- Insulates and holds one phase's 10 kV winding: 28 kV AC, 75 kV impulse, class F.
- Datum: coil centre; radii about x = ±87.
- To be enclosed: winding, radius 149 to 185, 320 high; glass meshes, 365 high, at radius 145 to 149 and 185 to 188; eight brass inserts, 30 long, fronts on x = 308.
- Two inserts are M10, 18 across, at y = 0, z = 155 and -100. Six are M8, 16 across, at y = 22 and -22 in turn, z = 81.25 down to -31.25 in steps of 22.5. Copper links bolt to their fronts.
- A barrier stands inside, outer radius 133, with 12 of air.
- Neighbouring coils stand 410 away in y, with 30 of air between them.
- Four pads press each end with up to 3 kN apiece; the pressed faces are 385 apart. An earthed clamp lies 50 below. Over the upper pads lie earthed steel discs, 24 across, at radius 131.5 and 33.5 above the coil.
- 900 a year.

The resin must fill a tightly wound coil without voids, where partial discharge would start. So it is epoxy, cast under vacuum round the winding, the meshes and the inserts.

The body is an oblong ring from radius 145 to 190. Inside, the resin soaks the 4 mm mesh; outside, it covers the copper by 5. At 380 wide it keeps the 30 of air to the next coil. The ends are 32.5 thick, which puts the copper 50 + 32.5 = 82.5 from the clamp below. The discs above are nearer, 33.5 + 32.5 = 66 from the copper.

The ring ends at x = 277, but an insert 30 long reaches back from 308 to 278. In a flush face it would run into the winding, which reaches 272. A raised face at x = 300 therefore carries the inserts. Each has a boss 7 high with 6 of resin round the brass, which also lengthens the surface path between taps. The brass stands 1 proud of its boss, so the links bear on metal and not on resin.

CAD program (FreeCAD, mm):

```python
"""HV casting."""

import math
import FreeCAD as App
import Part
from FreeCAD import Vector

STRIP_W, STRIP_T = 6.3, 1.4  # 1.9 A/mm2; the middle coil rises 92 K without the fans, of 100 K for class F
END_LAYERS = 20
TAP_LAYERS = (21, 19, 17)
ARC_X = 87
COIL_H = 385
HV_R0, HV_R1, HV_EDGE = 145, 190, 2  # 30 of air between the phases: 2.3 kV/mm at the 75 kV impulse
WINDING_R0, WINDING_R1 = 149, 185
SECTION_H, SECTION_GAP = 71, 12  # 32.5 of resin lie over the winding's ends
SECTION_PITCH = SECTION_H + SECTION_GAP
OUTER_MESH_T, MESH_H, MESH_WINDOW = 3, 365, (110, 340)
REST_L, REST_W, REST_ANGLE = 30, 12, 45  # glass-epoxy feet and spacers carry the sections on the mould's floor, with 0.4 MPa
WINDING_FOOT_H = (COIL_H - 4 * SECTION_H - 3 * SECTION_GAP) / 2
FACE_X, FACE_W, FACE_ROOT_W, FACE_ROOT_X, FACE_R = 300, 88, 116, 255, 6  # the raised terminal face
BOSS_H, BOSS_WALL, BOSS_DRAFT = 7, 6, 2
INSERT_PROUD = 1  # links and leads bear on the brass, not on the resin
BOSS_X = FACE_X + BOSS_H + INSERT_PROUD
TERMINAL_DZS = {1: 155, -1: -100}  # of the upper and the lower half: bare metal stays over 120 from clamps and fan
TAP_Y, TAP_DZ, TAP_PITCH = 22, 25, 45  # the link spans 49.4, so it fits no two taps of one row
TAPS = [(TAP_Y * (-1) ** k, TAP_DZ + (2.5 - k) * TAP_PITCH / 2) for k in range(6)]  # 1 to 6 zigzag down the face
COIL_INSERT_L = 30
INSERTS = {10: (18, 20.5, 25), 8: (16, 18, 22)}  # thread: outside, tapped depth, drilled depth
INSERT_GROOVE = (4, 1, 10)  # width, depth, distance from the face
INSERT_EDGE, INSERT_BACK_R = 0.5, 1.5  # the buried end is rounded against partial discharge
INSERT_BACK_X = BOSS_X - COIL_INSERT_L
TAP_OUTLET_YS = (-7, -42, 42, -22, 22, 9)  # where taps 1 to 6 come out of the middle gap; no two cross
START_YS, START_LAP = (-20, -42), 5  # where an end section's start comes out, and a tapped one's
CROSSOVER = (1.5, 27, 6)
SIDES = (-1, 1)


def facing(point, way):
    """A place at the point whose z axis points that way."""
    return App.Placement(point, App.Rotation(Vector(0, 0, 1), way))


def at(x, y, z, angle=0):
    """A place at the point, turned about z."""
    return App.Placement(Vector(x, y, z), App.Rotation(Vector(0, 0, 1), angle))


def placed(shape, place):
    return shape.transformed(place.toMatrix())


def slot(start, end, radius, normal):
    """A face with round ends about the two points."""
    along = (end - start).normalize() * radius
    across = normal.cross(along)
    return Part.Face(Part.Wire([
        Part.LineSegment(start - across, end - across).toShape(),
        Part.Arc(end - across, end + along, end + across).toShape(),
        Part.LineSegment(end + across, start + across).toShape(),
        Part.Arc(start + across, start - along, start - across).toShape(),
    ]))


def oblong(radius, height, z=0):
    """z: its middle."""
    base = z - height / 2
    face = slot(Vector(-ARC_X, 0, base), Vector(ARC_X, 0, base), radius, Vector(0, 0, 1))
    return face.extrude(Vector(0, 0, height))


def oblong_tube(inner, outer, height, z=0):
    return oblong(outer, height, z).cut(oblong(inner, height, z))


def insert_body(thread, length):
    """Knurled brass with a groove that keys into the resin; its face lies on z = 0."""
    radius, (width, depth, distance) = INSERTS[thread][0] / 2, INSERT_GROOVE
    outline = Part.makePolygon([
        Vector(radius - INSERT_BACK_R, 0, -length),
        Vector(0, 0, -length),
        Vector(0, 0, 0),
        Vector(radius - INSERT_EDGE, 0, 0),
        Vector(radius, 0, -INSERT_EDGE),
        Vector(radius, 0, -distance + width / 2),
        Vector(radius - depth, 0, -distance + width / 2),
        Vector(radius - depth, 0, -distance - width / 2),
        Vector(radius, 0, -distance - width / 2),
        Vector(radius, 0, -length + INSERT_BACK_R),
    ])
    inset = INSERT_BACK_R * (1 - math.sqrt(0.5))
    back = Part.Arc(Vector(radius, 0, -length + INSERT_BACK_R),
                    Vector(radius - inset, 0, -length + inset),
                    Vector(radius - INSERT_BACK_R, 0, -length)).toShape()
    profile = Part.Face(Part.Wire(outline.Edges + [back]))
    return profile.revolve(Vector(0, 0, 0), Vector(0, 0, 1), 360)


HALVES = (1, -1)  # upper, lower
COIL_INSERTS = [(thread, facing(Vector(BOSS_X, y, z), Vector(1, 0, 0)))
                for thread, places in ((10, [(0, dz) for dz in TERMINAL_DZS.values()]), (8, TAPS)) for y, z in places]


def lead_out(radius, face_z, outlet, end):
    """The strip's own end, or a loop of it, in glass sleeving. It is folded out of its layer at the section's face,
    passes through the middle of the gap, and runs on clear of the turns to where it is brazed. Its folds are square."""
    y, gap_z = outlet
    length = INSERT_BACK_X - ARC_X
    inner, outer = radius - STRIP_T / 2, radius + STRIP_T / 2

    fold = Part.makeBox(length, STRIP_W, abs(gap_z - face_z), Vector(ARC_X, y - STRIP_W / 2, min(face_z, gap_z)))
    fold = fold.common(oblong_tube(inner, outer, 4 * SECTION_GAP, gap_z))

    run = Part.makeBox(length, STRIP_W, STRIP_T, Vector(ARC_X, y - STRIP_W / 2, gap_z - STRIP_T / 2))
    run = run.cut(oblong(inner, 4 * SECTION_GAP, gap_z))

    x = INSERT_BACK_X - STRIP_T
    tail = slot(Vector(x, *outlet), Vector(x, *end), STRIP_W / 2, Vector(1, 0, 0)).extrude(Vector(STRIP_T, 0, 0))
    return fold.fuse(run).fuse(tail).removeSplitter()


def hv_section(z, layers, leads):
    """z: its middle; leads: the layer that each leaves, its outlet (y, z) in a gap, and its end (y, z)."""
    section = oblong_tube(WINDING_R0, WINDING_R1, SECTION_H, z)
    for layer, outlet, end in leads:
        radius = WINDING_R0 + (WINDING_R1 - WINDING_R0) * (layer - 0.5) / layers
        section = section.fuse(lead_out(radius, z + math.copysign(SECTION_H / 2, outlet[1] - z), outlet, end))
    return section


def make_hv_section(half):
    """Its even number of layers starts and finishes at the gap to the tapped section."""
    y, gap_z = START_YS[0], half * SECTION_PITCH
    start, finish = (1, (y, gap_z), (y - START_LAP, gap_z)), (END_LAYERS, (0, gap_z), (0, TERMINAL_DZS[half]))
    return hv_section(1.5 * gap_z, END_LAYERS, [start, finish])


def make_tapped_hv_section(half):
    """It starts at the gap to the end section, so its odd layers end at the coil's middle gap."""
    y, gap_z, own = START_YS[1], half * SECTION_PITCH, slice(0 if half > 0 else 1, None, 2)
    taps = [(layer, (outlet_y, 0), tap) for layer, outlet_y, tap in zip(TAP_LAYERS, TAP_OUTLET_YS[own], TAPS[own])]
    return hv_section(gap_z / 2, TAP_LAYERS[0], [(1, (y, gap_z), (y + START_LAP, gap_z)), *taps])


def make_inner_mesh():
    return oblong_tube(HV_R0, WINDING_R0, MESH_H)


def make_outer_mesh():
    mesh = oblong_tube(WINDING_R1, WINDING_R1 + OUTER_MESH_T, MESH_H)
    width, height = MESH_WINDOW
    window = Part.makeBox(FACE_X, width, height, Vector(0, -width / 2, -height / 2))
    return mesh.cut(window)  # cut open where the leads come out


REST_SPOKES = [*(at(0, 0, 0, s * 90) for s in SIDES),
               *(at(0, 0, 0, end) * at(ARC_X, 0, 0, s * REST_ANGLE) for end in (0, 180) for s in SIDES)]
RESTS = [spoke * at((WINDING_R0 + WINDING_R1) / 2, 0, 0) for spoke in REST_SPOKES]
WINDING_FEET = [at(0, 0, -COIL_H / 2) * place for place in RESTS]
SECTION_SPACERS = [at(0, 0, k * SECTION_PITCH) * place for k in (-1, 0, 1) for place in RESTS]


def make_winding_foot():
    return Part.makeBox(REST_L, REST_W, WINDING_FOOT_H, Vector(-REST_L / 2, -REST_W / 2, 0))


def make_section_spacer():
    return Part.makeBox(REST_L, REST_W, SECTION_GAP, Vector(-REST_L / 2, -REST_W / 2, -SECTION_GAP / 2))


def winding_rests():
    foot, spacer = make_winding_foot(), make_section_spacer()
    return [placed(foot, place) for place in WINDING_FEET] + [placed(spacer, place) for place in SECTION_SPACERS]


CROSSOVERS = [at(INSERT_BACK_X + CROSSOVER[0] / 2, sum(START_YS) / 2, half * SECTION_PITCH) for half in HALVES]


def make_crossover():
    """Brazed across the starts of two sections."""
    return Part.makeBox(*CROSSOVER, Vector(*CROSSOVER) * -0.5)


def live_parts():
    sections = [make(half) for half in HALVES for make in (make_hv_section, make_tapped_hv_section)]
    crossovers = [placed(make_crossover(), place) for place in CROSSOVERS]
    return sections + crossovers + [placed(insert_body(thread, COIL_INSERT_L), place) for thread, place in COIL_INSERTS]


terminal_face = Part.Face(Part.makePolygon([
    Vector(FACE_ROOT_X, -FACE_ROOT_W / 2, -COIL_H / 2),
    Vector(FACE_X, -FACE_W / 2, -COIL_H / 2),
    Vector(FACE_X, FACE_W / 2, -COIL_H / 2),
    Vector(FACE_ROOT_X, FACE_ROOT_W / 2, -COIL_H / 2),
    Vector(FACE_ROOT_X, -FACE_ROOT_W / 2, -COIL_H / 2),
])).extrude(Vector(0, 0, COIL_H))
casting = oblong(HV_R1, COIL_H).fuse(terminal_face).removeSplitter()
upright = [e for e in casting.Edges if abs(e.CenterOfMass.z) < 0.01 and e.CenterOfMass.x > FACE_ROOT_X]
casting = casting.makeFillet(FACE_R, upright)
casting = casting.cut(oblong(HV_R0, COIL_H))
rims = [e for e in casting.Edges if abs(e.CenterOfMass.z) > COIL_H / 2 - 0.01]
casting = casting.makeFillet(HV_EDGE, rims)

casting = casting.cut(make_inner_mesh())
casting = casting.cut(make_outer_mesh())
for thread, place in COIL_INSERTS:
    rim = INSERTS[thread][0] / 2 + BOSS_WALL
    boss = Part.makeCone(rim + BOSS_DRAFT, rim, BOSS_H, Vector(0, 0, -INSERT_PROUD - BOSS_H))
    casting = casting.fuse(placed(boss, place))
for shape in live_parts() + winding_rests():
    casting = casting.cut(shape)

result = casting.removeSplitter()
Part.show(result)
```
